Design the hidden link of a derailleur's parallelogram. It hangs in a pocket of the body, carries the cage below, and stops the travel at both ends.

Datum: the upper pin's axis at the pocket's front wall.

- Pocket: 8.4 mm from front to rear wall, roof 8.5 mm above the pin.
- Pins: 4.45 mm. The lower one hangs 20 mm under the upper. There the link has from 0.4 mm ahead of the datum to 5.2 mm behind it, where a spring's sleeve ends.
- Two vertical M4 screws with flat tips, 2.4 mm behind the datum, 5.7 mm inboard and outboard of the pin. Both tips are 6 mm above it. The inboard one stops the link hanging plumb, the outboard one after a 32 degree swing outboard.
- A spring hook of 2 mm wire presses on the inboard side, 9.5 mm above the lower pin, its axis 4.5 mm from the link's centreline.

Worst loads: 210 N across the lower end, 740 N on the outboard screw. Grit and rain; greased at assembly. 150,000 yearly.

Forged 6061-T6 suits a part with a hub, a slim shank and two stop wings. It is tumbled and anodised, since nobody sees it.

The hub is 8.2 mm long and fills the pocket with 0.1 mm to spare each side, which keeps the link from rocking. The lower eye is only 4.8 mm thick, to leave room for the spring's sleeve. Both bores are 4.5 mm, reamed in one holding so that they stay parallel, with about 2 mm of metal round the lower one and 1.2 mm at the thin end of the hub.

The shank is 7 mm wide, which puts its side where the hook bears. Near the hub it sees 210 × 14 = 2.9 N·m, about 85 MPa with its edges rounded.

The stop wings are forged high and then milled to 4 mm radius crowns. Each crown's top meets its screw 5.7 mm from the pin at that end of the swing. The milled faces are square to the link, so a flat screw tip bears right across them.

The model, in CadQuery:

```python
"""Inner link, hanging plumb. x points forward, y inboard, z up.
The origin is on the upper pin's axis, 5.6 mm ahead of the pocket's front wall, so the datum is at x = -5.6."""

from math import acos, atan2, cos, degrees, hypot, radians, sin, tan
import cadquery as cq

DRAFT = 3
LEAD_IN = 0.3
LINK, SWING = 20, 32
PIN_D = 4.5
INNER_PARTING, INNER_EDGE = -8.1, 0.8
HUB_X, EYE_X, HUB_R, EYE_R, SHANK_W = (-13.9, -5.7), (-10.5, -5.7), 3.6, 4.3, 7
STOP_LEVER, STOP_H, STOP_R, WING = 5.7, 6, 4, (5, 4.4, 2.4)  # a turn of a limit screw moves the cage 2.4


def polar(r, angle, centre=(0, 0)):
    return centre[0] + r * cos(radians(angle)), centre[1] + r * sin(radians(angle))


def belt(circles, x=0):
    """A (y, z) outline at x, wrapped anticlockwise round circles (u, v, radius); a negative radius is a hollow."""
    runs = []
    for (u, v, r), (p, q, s) in zip(circles, circles[1:] + circles[:1]):
        out = degrees(atan2(q - v, p - u) - acos((r - s) / hypot(p - u, q - v)))
        runs.append((polar(r, out, (u, v)), polar(s, out, (p, q))))
    outline = cq.Workplane("YZ", origin=(x, 0, 0)).moveTo(*runs[0][0])
    for (start, end), following in zip(runs, runs[1:] + runs[:1]):
        outline = outline.lineTo(*end).tangentArcPoint(following[0], relative=False)
    return outline.close()


def drafted(circles, parting, reach):
    """A belt round circles drawn both ways along x from the parting plane."""
    inset = reach * tan(radians(DRAFT))
    end = [(u, v, r - inset) for u, v, r in circles]
    lump = cq.Solid.makeLoft([belt(circles, parting).val(), belt(end, parting + reach).val()], True)
    return cq.Workplane(obj=lump).mirror("YZ", (parting, 0, 0), union=True)


def bore(diameter, x, at=(0, 0)):
    """A bore along x with a lead-in at each end."""
    r = diameter / 2
    return (
        cq.Workplane("XY")
        .polyline([
            (x[0], 0),
            (x[0], r + LEAD_IN),
            (x[0] + LEAD_IN, r),
            (x[1] - LEAD_IN, r),
            (x[1], r + LEAD_IN),
            (x[1], 0),
        ])
        .close()
        .revolve(360, (0, 0, 0), (1, 0, 0))
        .translate((0, *at))
    )


def wings(lever, height, radius):
    """Circles on the inner link: one under the low screw as drawn, one under the high screw after the swing."""
    return [(*polar(side * lever, turn, polar(height, turn + 90)), radius) for side, turn in ((1, 0), (-1, SWING))]


STOPS = wings(STOP_LEVER, STOP_H - STOP_R, STOP_R)


def inner_link_forging():
    neck = SHANK_W / 2 + 5
    circles = [(0, -LINK, EYE_R), (neck, -LINK + 5.5, -5), (neck, -6, -5), *wings(*WING), (-neck, -8.5, -5), (-neck, -LINK + 5.5, -5)]
    hub = (
        cq.Workplane("ZY", origin=(EYE_X[0], 0, 0))
        .circle(HUB_R)
        .extrude(EYE_X[0] - HUB_X[0], taper=DRAFT)
    )
    return (
        drafted(circles, INNER_PARTING, EYE_X[1] - INNER_PARTING)
        .faces("<X or >X").edges().fillet(INNER_EDGE)
        .union(hub)
        # The hub's two rims are centred on its axis
        .edges(cq.selectors.BoxSelector((HUB_X[0] - 1, -1, -1), (EYE_X[0] + 1, 1, 1)))
        .fillet(0.4)
    )


link = (
    inner_link_forging()
    # The stops are milled square and crowned, so that each screw's flat tip bears right across
    .intersect(belt([*STOPS, (0, -LINK, 10)]).extrude(-20))
    .cut(bore(PIN_D, HUB_X))
    .cut(bore(PIN_D, EYE_X, (0, -LINK)))
)

result = link
```
